- Keeps a caged roller set from wandering off its eccentric, on the crank of a reducer.
- Goes over a 60.01 mm journal from the rear. Measured from the eccentric's rear face, the next bearing's inner ring starts at 2 mm and clamps the washer.
- That ring's face is 65.6 mm across; the bearing's outer ring begins at 74.8 mm and turns at another speed.
- The rollers' cage is wider than the rollers. Its mean circle is 71 mm, centred 1.3 mm off the journal's axis.
- The surrounding bore is 78 mm.
- Lubricated with grease, at 600 rpm against the bore.
- Yearly need: 400.

The rollers' cage rubs on one face and a bearing clamps the other, so the washer has to be hard, flat and parallel. It is turned from 100Cr6 tube, hardened through, and ground on its faces and in its bore.

To stop the cage squarely, the washer should reach past the middle of the cage's face. That middle swings out to 35.5 + 1.3 = 36.8 mm, so the washer is 74 mm across. That leaves 2 mm to the surrounding bore and stays inside the bearing's outer ring.

It is 2 mm thick, as the gap asks, with the last 0.5 mm toward the bearing stepped down to 65 mm. The bearing holds it, so it needs no press fit: the bore is 60.05 mm and slips on by hand. A 0.5 mm chamfer clears the corner at the eccentric.

The part in CadQuery (millimetres):

```python
"""Side washer."""

import cadquery as cq

EDGE = 0.5
SEAT = 0.01  # the journal's oversize, k5 for the bearing's inner ring
RUNNING = 0.04
CRANK_D = 60
TRACK_D = 65
WASHER_D, WASHER_T, WASHER_RELIEF = 74, 2, 0.5

BORE_R = (CRANK_D + SEAT + RUNNING) / 2

WASHER_SECTION = [
    (WASHER_D / 2, 0),
    (WASHER_D / 2, WASHER_T - WASHER_RELIEF),
    (TRACK_D / 2, WASHER_T - WASHER_RELIEF),
    (TRACK_D / 2, WASHER_T),
    (BORE_R, WASHER_T),
    (BORE_R, EDGE),
    (BORE_R + EDGE, 0),
]

washer = (
    cq.Workplane("XZ")
    .polyline(WASHER_SECTION)
    .close()
    .revolve(360, (0, 0, 0), (0, 1, 0))
)

result = washer
```
